A small air gripper needs a label that shows its type and pressure range for as long as it is in use, among oil mist and grit. It goes on a flat, anodised broad face of the housing, on the centre line. Two switch slots run along that face from the rear edge to 39 mm, leaving a plain strip 14.2 mm wide between them; the face ends 55 mm from the rear, at the raised edge of the rubber dust cover. Switches are slid into the slots and must not catch on it. 10,000 are needed a year.

The label has to stay stuck and stay out of the switch slots. I use self-adhesive PET film, which stands oil better than paper, cut on a steel-rule die.

It is 9 mm wide on the 14.2 mm strip. That leaves 2.6 mm on each side, so a label put on slightly askew still clears the slots. Its 35 mm length runs along the housing and gives room for the text while staying well inside the 55 mm of flat face. The corners have a 1 mm radius, because a sharp corner is the first place to lift when the face is wiped. The film is 0.1 mm thick, so it barely stands above the face.

CAD program (OpenSCAD, mm):

```openscad
// Label. Self-adhesive film, without its print.

$fn = 96;

LABEL_W = 9;
LABEL_L = 35;
LABEL_T = 0.1;
LABEL_R = 1;

linear_extrude(LABEL_T)
    offset(r = LABEL_R)
        square([LABEL_W - 2 * LABEL_R, LABEL_L - 2 * LABEL_R], center = true);
```
